A camera looks out of a sealed robot head through this part. The lens's front glass is 8 mm across, lies 1.4 mm behind the head's face and sees 100°. The face is a flat 37 mm wide. Centred on the lens it has an O-ring groove, 23.5 mm outside diameter, for a 20 × 1.5 ring, and four M3 threads at ±12.4 mm both ways.

Use M3 button-head screws (head 5.7 mm across, 1.65 mm high). Steel sleeves 3.2 × 4.5 × 1.5 mm are in stock if you want them. Nothing should stand out enough to catch on a duct seam.

It will be knocked, wiped and wetted. The leak test puts 0.2 bar behind it. We build 40 robots a year, one window each.

Knocks rule out glass, so I use polycarbonate. It is cut from 3 mm clear sheet, and both faces stay as rolled, with no polishing.

Polycarbonate crazes under lasting screw stress, above all under a countersunk cone. So each screw gets a flat recess, 6.2 mm wide, with a 4.65 mm hole below it for a steel sleeve 1.5 mm long. The screw clamps steel on metal, and the window carries little more than the force of its O-ring. But sheet can be 0.15 mm too thick, and a recess cut 1.5 mm deep from the front would then leave 1.65 mm: the heads would clamp the polycarbonate, not the sleeves. So I set the floor under the recess instead of its depth: 1.4 to 1.5 mm, measured from the back face, and never more than the sleeves measure. The model has it at 1.45 mm. The O-ring lifts the window against the heads, by 0.1 mm at most; in the head's groove, 1.15 mm deep, its cord is still squeezed by 0.25 mm, or 17%. The leak test adds only about 8 N.

The heads stand 0.1 mm proud, or up to 0.3 mm if the sheet is 0.15 mm too thin. The plate is 33.5 mm square with 4 mm corners, inside the 37 mm flat, and its front edge is chamfered 0.5 mm so that it slides over seams.

Inside the polycarbonate the outermost rays run at 29° to the lens's axis, not 50°, so at the outer face the view is about 14.7 mm across, well inside the screws.

CAD program (build123d, mm):

```python
"""Window."""

from dataclasses import dataclass
from build123d import *

WINDOW, WINDOW_T, WINDOW_R, WINDOW_EDGE, WINDOW_SCREW = 33.5, 3, 4, 0.5, 12.4
WINDOW_FLOOR = 1.45  # left under the recess, from the back face: 1.4 to 1.5, and never more than the sleeves measure
WINDOW_RECESS = (6.2, WINDOW_T - WINDOW_FLOOR)  # takes a button head, all but 0.1 mm of its height: a cone would craze the polycarbonate
WINDOW_SLEEVE = (3.2, 4.5, 1.5)  # takes the screw's force, and leaves the window only that of its O-ring
PZ = (0, 0, 1)
HANGING = (Align.CENTER, Align.CENTER, Align.MAX)
BOTH = (-1, 1)


@dataclass
class Holes:
    """One line of a hole table: the mouths lie at "at", on a face that looks along "out"."""
    name: str
    at: list
    out: tuple
    d: float
    depth: float
    kind: str = "drill"  # drill, flat (square bottom), ream, bore or tap
    through: bool = False
    mouth: float = 0  # diameter of a 90 degree countersink or lead-in
    pitch: float = 0


def cut_holes(table):
    """Cuts the holes of a table into the part that is being built."""
    for h in table:
        with Locations(*[Plane(p, z_dir=h.out) for p in h.at]):
            Cylinder(h.d / 2, h.depth, align=HANGING, mode=Mode.SUBTRACT)
            if h.kind == "tap" and not h.through:
                Cylinder((h.d - h.pitch) / 2, h.depth + 2 * h.pitch, align=HANGING, mode=Mode.SUBTRACT)
            if h.kind == "ream" and not h.through:
                Cylinder(round(h.d - 0.2, 1) / 2, h.depth + 0.5, align=HANGING, mode=Mode.SUBTRACT)
            if h.mouth:
                Cone(h.d / 2, h.mouth / 2, (h.mouth - h.d) / 2, align=HANGING, mode=Mode.SUBTRACT)


def at_z(points, z):
    return [(x, y, z) for x, y in points]


WINDOW_SCREWS = [(a * WINDOW_SCREW, b * WINDOW_SCREW) for a in BOTH for b in BOTH]
WINDOW_HOLES = [Holes("screw heads", at_z(WINDOW_SCREWS, WINDOW_T), PZ, *WINDOW_RECESS, "flat"),
                Holes("sleeves", at_z(WINDOW_SCREWS, WINDOW_T), PZ, WINDOW_SLEEVE[1] + 0.15, WINDOW_T, "flat", True)]

with BuildPart() as window:
    with BuildSketch():
        RectangleRounded(WINDOW, WINDOW, WINDOW_R)
    extrude(amount=WINDOW_T)
    chamfer(window.edges().group_by(Axis.Z)[-1], WINDOW_EDGE)
    cut_holes(WINDOW_HOLES)

result = window.part
```
